Under the cooling slots in a robot's top, this piece catches drips, dust and dropped screws and leads them away from the electronics, while warm air must still escape through the slots. Measured from the robot's centreline, its middle and the underside of three cross straps, the slots lie between 212 and 262 mm to the side and reach 492 mm fore and aft; the straps, at −530, 0 and 530 mm, offer countersunk M4 screw holes 191 mm to the side; a frame beam ends at 177 mm, and the shell's flange lies 4 mm above the datum from 265 mm outward. The electronics end 310 mm fore and aft, the steering axes are at 447 mm, one gutter serves each side, and 400 are needed a year.

Only a little water and dirt has to be carried, so 1 mm 5052 is enough once folded: its walls stiffen it over the 530 mm between straps. It is laser-cut, folded and powder-coated.

The trough spans 203.5 to 270.5 mm, which covers the slots with more than 8 mm to spare on both sides. At 1,090 mm long it runs past the slots and the steering axes, and its open ends let the water drop there, well away from the electronics. It lies level, so some water will stay until it dries, and dust and screws are not led away, as the brief asks: the trough only keeps them off the electronics until it is cleaned out. The robot's service plan must therefore have it vacuumed at each service, with the top off.

The outer wall stops 2 mm below the datum. That leaves a 6 mm gap under the shell's flange for the air, above 9 mm of wall that holds the water back.

A flange from 182 mm, 5 mm clear of the beam, carries three pressed-in M4 nuts, because 1 mm sheet holds no thread. Both ends are alike, so one piece, turned round, fits either side.

The part in build123d (millimetres):

```python
"""Gutter. Catches what falls through the slots and sheds it beyond the axles; air passes over its walls. Its flange's top is z = 0"""

from build123d import *

CLINCH = {4: 5.4, 5: 6.4}
STRAP_Y = (-530, 0, 530)
GUTTER_X, GUTTER_DEPTH, GUTTER_L, GUTTER_T, GUTTER_SCREW = (182, 203, 271), 11, 1090, 1, 191  # flange's edge and both walls


def folded(line, thickness, plane):
    """Section of a folded sheet about its middle line; the inside radius is one thickness."""
    points = [Vector(p) for p in line]
    ways = [(b - a).normalized() for a, b in zip(points, points[1:])]
    normals = [Vector(-w.Y, w.X) for w in ways]
    mitres = [normals[0], *((a + b) / (1 + a.dot(b)) for a, b in zip(normals, normals[1:])), normals[-1]]
    sides = {s: [p + m * (s * thickness / 2) for p, m in zip(points, mitres)] for s in (1, -1)}
    with BuildSketch(plane) as section:
        Polygon(*sides[-1], *reversed(sides[1]), align=None)
        for k, (a, b) in enumerate(zip(ways, ways[1:]), 1):
            for s in (1, -1):
                fillet(section.vertices().sort_by_distance(sides[s][k])[0], thickness * (1 if s * a.cross(b).Z > 0 else 2))
    return section.sketch


edge, inner, outer = GUTTER_X
top = -GUTTER_T / 2
with BuildPart() as gutter:
    extrude(folded([(edge, top), (inner, top), (inner, top - GUTTER_DEPTH), (outer, top - GUTTER_DEPTH), (outer, -2)], GUTTER_T, Plane.XZ), GUTTER_L / 2, both=True)
    with Locations([(GUTTER_SCREW, y) for y in STRAP_Y]):
        Hole(CLINCH[4] / 2)

result = gutter.part
```
